- Sits between a small optics board and a window. It holds two filters and keeps the light of two LEDs from reaching the photodiode directly.
- Datum: the board's front face, on its axis. Plus z is toward the window.
- Board: 12 mm across, 1 mm thick. Photodiode on the axis, fits within 3.4 mm. LEDs at y = ±4 mm, each fitting within a round-ended outline of 3.4 × 2 mm (long side along x) and 1.3 mm of height.
- Five header joints at x = 3.7 mm, 1.27 mm apart along y, 0.8 mm high.
- Two free holes in the board, 1.5 mm, at x = -3.8, y = ±2 mm.
- Filters: red, 4 × 1 mm, over the photodiode; blue, 2.5 × 1 mm, over the LED at y = -4 mm.
- Housing: 12.3 mm bore, with a ledge of 10.4 mm opening to rest on, at most 4 mm from the board.
- Gel poured behind the board must not reach the window.
- 0 to 50 °C, no load; 2,000 a year.

Light is the whole problem, so I want opaque walls between all three chambers: black ABS, moulded as a disc 12 mm across and 3 mm thick. That is enough for 1.3 mm of LED and 1 mm of filter, with 0.7 mm of floor between them.

The photodiode has a 3.4 mm bore, opened to 4.2 mm at the front for the red filter. Each LED has its own well and shines through a 1.8 mm hole. The hole at y = -4 is opened to 2.7 mm for the blue filter. The wall between the two filter seats is then 0.55 mm, the thinnest in the piece; between the wells and the bore it is 1.3 mm.

A pocket 1.3 mm deep clears the header's joints. It breaks out at the edge, but the 1.7 mm in front of it stays whole, so the rim can be bonded all round against the gel. That bond is not enough alone: the hole at y = 4 has no filter to close it, and gel could creep to it between the board and the carrier. So the carrier's back must be bonded to the board too, all round each well and the bore.

Two 1.2 mm pegs, as long as the board is thick, enter its free holes and line up the optics. The pegs and wells are on one side and the filter seats on the other, so a plain two-part mould makes it.

The part in OpenSCAD (millimetres):

```openscad
// Optical carrier.

$fn = 96;

GLUE = 0.1;
OPTICS_D = 12;
CARRIER_T = 3;
BOARD_T = 1;
DIODE_BORE = 3.4;
FILTER_D = 4;
FILTER_T = 1;
LED_AT = 4;
LED_WELL = [3.4, 2];
BLUE_FILTER_D = 2.5;
BLUE_STOP = 1.8;
WELL_L = 1.3;
PEG_D = 1.2;
PEGS_AT = [[-3.8, -2], [-3.8, 2]];
PINS = 5;
PIN_PITCH = 1.27;
PIN_RISE = 3.7;
eps = 0.01;

// Through the carrier, with a seat for a filter in its top
module filter_hole(bore_d, filter_d) {
    translate([0, 0, -eps])
        cylinder(d = bore_d, h = CARRIER_T + 2 * eps);
    translate([0, 0, CARRIER_T - FILTER_T])
        cylinder(r = filter_d / 2 + GLUE, h = FILTER_T + eps);
}

module slot(size) {
    hull()
        for (side = [-1, 1])
            translate([side * (size[0] - size[1]) / 2, 0])
                circle(d = size[1]);
}

module rounded_rectangle(size, r) {
    offset(r = r)
        square([size[0] - 2 * r, size[1] - 2 * r], center = true);
}

module carrier() {
    difference() {
        cylinder(d = OPTICS_D, h = CARRIER_T);

        filter_hole(DIODE_BORE, FILTER_D);
        translate([0, -LED_AT, 0])
            filter_hole(BLUE_STOP, BLUE_FILTER_D);
        translate([0, LED_AT, -eps])
            cylinder(d = BLUE_STOP, h = CARRIER_T + 2 * eps);

        translate([0, 0, -eps])
            linear_extrude(WELL_L + eps) {
                for (y = [-LED_AT, LED_AT])
                    translate([0, y])
                        slot(LED_WELL);
                // clears the header's solder joints; the rim in front of it is whole, and is bonded against the gel, as is the carrier's back
                translate([PIN_RISE + 1.3, 0])
                    rounded_rectangle([4, PINS * PIN_PITCH + 0.4], 0.5);
            }
    }

    for (at = PEGS_AT)
        translate([at[0], at[1], -BOARD_T])
            cylinder(d = PEG_D, h = BOARD_T + eps);
}

carrier();
```
